The lid of a pool robot turns on two short steel pins at its rear. This part joins the lid to one pin; the robot has two, so 80,000 a year.

Measure from the pin's axis, at the middle of the hinge. The pin is 4 mm thick and fixed in a fork whose cheeks stand 13 mm apart. The lid offers two bosses of 6.6 mm, 25 mm ahead of the pin and 10 mm to each side. Their faces look down and lie 5.5 mm below the axis when the lid is shut. They take 3 mm screws from below. The lid's skin passes over the space between the bosses.

The lid opens by 99.5 degrees. When it is shut, someone may push on it with 50 N right over one hinge; open, the hinges only have to hold the lid up. The joint runs wet in chlorinated water and never sees grease.

The leaf is a short lever: 50 N at 25 mm makes 1.25 N m. A flat strip would flex, so I use a channel 11.7 mm wide, with walls and floor of about 2.5 mm, open toward the lid. Its two walls alone, some 11 mm high, keep the stress near 13 MPa. It fits between the two bosses, and at the pin it leaves about 0.6 mm to each cheek of the fork.

Two wings, 2.5 mm thick, reach out under the bosses and take the screws from below.

The eye is 8.4 mm across with a 4.3 mm bore. The 0.3 mm of play lets it turn wet, without grease, and a round eye clears the fork's foot through the whole swing.

It is moulded in PBT-GF30, which is stiff and hardly swells in water. One slide forms the pin hole.

The model, in build123d:

```python
"""Hinge leaf. Origin on the pin: a channel whose two wings lie under bosses of the lid."""

import math
from build123d import *

RIGHT, LEFT = -1, 1  # the robot's sides, as the sign of x
SIDES = (RIGHT, LEFT)
WALL = 2.5
DRAFT, FINE_DRAFT = 1, 0.75
PLAY = 0.3  # on the diameter of wet plain bearings
SMALL_CLEAR = 3.4
HINGE_Y = 141
HINGE_Z = 271.5
HINGE_EYE = 4.2
HINGE_WIDTH = 12
HINGE_PIN = 4
LEAF_SCREW_X, LEAF_SCREW_Y, LEAF_Z = 10, 116, 266


def lean(height, draft=DRAFT):
    return abs(height) * math.tan(math.radians(draft))


def polar(radius, degrees, z=0):
    return Vector(radius * math.cos(math.radians(degrees)), radius * math.sin(math.radians(degrees)), z)


def both(points):
    """Points and their twins across x = 0."""
    return [(side * p[0], *p[1:]) for p in points for side in SIDES]


def outline(points):
    """A face in XY through (x, y) or (x, y, corner radius)."""
    area = sum(a[0] * b[1] - a[1] * b[0] for a, b in zip(points, [*points[1:], points[0]]))
    face = Face(Wire.make_polygon([(p[0], p[1], 0) for p in (points if area > 0 else points[::-1])]))
    for x, y, radius in (p for p in points if len(p) > 2 and p[2] > 0):
        face = face.fillet_2d(radius, [face.vertices().sort_by_distance((x, y, 0))[0]])
    return face


def panel(x0, x1, y0, y1, radius=0):
    return outline([(x0, y0, radius), (x1, y0, radius), (x1, y1, radius), (x0, y1, radius)])


def prism(face, z0, z1, draft=0):
    """The face at z0, drawn out to z1 and narrowing by the draft."""
    solid = Solid.extrude(face, (0, 0, abs(z1 - z0)))
    if draft:
        solid = solid.draft([f for f in solid.faces() if abs(f.normal_at().Z) < 0.5], Plane.XY, draft)
    return Pos(0, 0, z0) * (solid if z1 > z0 else solid.mirror(Plane.XY))


def pad(x0, x1, y0, y1, root, tip, radius=0, draft=FINE_DRAFT):
    """A drafted block that has these sizes at its tip."""
    more = lean(tip - root, draft)
    return prism(panel(min(x0, x1) - more, max(x0, x1) + more, min(y0, y1) - more, max(y0, y1) + more, radius and radius + more), root, tip, draft)


def peg(d, root, tip, at=(0, 0), draft=FINE_DRAFT):
    """A boss or a cored hole along z that has the diameter d at its tip."""
    plane = Plane((at[0], at[1], root), x_dir=(1, 0, 0), z_dir=(0, 0, tip - root))
    if draft:
        return Solid.make_cone(d / 2 + lean(tip - root, draft), d / 2, abs(tip - root), plane)
    return Solid.make_cylinder(d / 2, abs(tip - root), plane)


def rod(d, z0, z1, at=(0, 0)):
    return peg(d, z0, z1, at, 0)


def along_x(solid):
    """What was drawn in (y, z) and drawn out along x."""
    return Plane.YZ * solid


def pin_hole(d, y, z, x0=-120, x1=120):
    return along_x(rod(d, x0, x1, (y, z)))


def leaf_side():
    """The hinge leaf's side view, about its pin."""
    front, under = LEAF_SCREW_Y - HINGE_Y - 6, LEAF_Z - HINGE_Z - WALL
    foot = polar(HINGE_EYE, -60)
    eye = Edge.make_three_point_arc(foot, (HINGE_EYE, 0), (0, HINGE_EYE))
    return Face(Wire([eye, *Wire.make_polygon([eye @ 1, (front, 2), (front, under), (-6, under), foot], close=False).edges()]))


screw_y, top, half = LEAF_SCREW_Y - HINGE_Y, LEAF_Z - HINGE_Z, HINGE_WIDTH / 2 - 0.15
with BuildPart() as leaf:
    with BuildSketch(Plane.XY.offset(top - WALL)):
        with Locations((0, screw_y + 3)):
            RectangleRounded(2 * LEAF_SCREW_X + 10, 18, 3)
        with Locations(*both([(LEAF_SCREW_X, screw_y)])):
            Circle(SMALL_CLEAR / 2, mode=Mode.SUBTRACT)
    extrude(amount=WALL)
    add(along_x(prism(leaf_side(), -HINGE_WIDTH, HINGE_WIDTH)) & pad(-half, half, screw_y - 5.5, 10, top - WALL, HINGE_EYE + 1))
    add([pad(WALL - half, half - WALL, screw_y - 3, -6, HINGE_EYE + 1, top, 1), pin_hole(HINGE_PIN + PLAY, 0, 0)], mode=Mode.SUBTRACT)

result = leaf.part
```
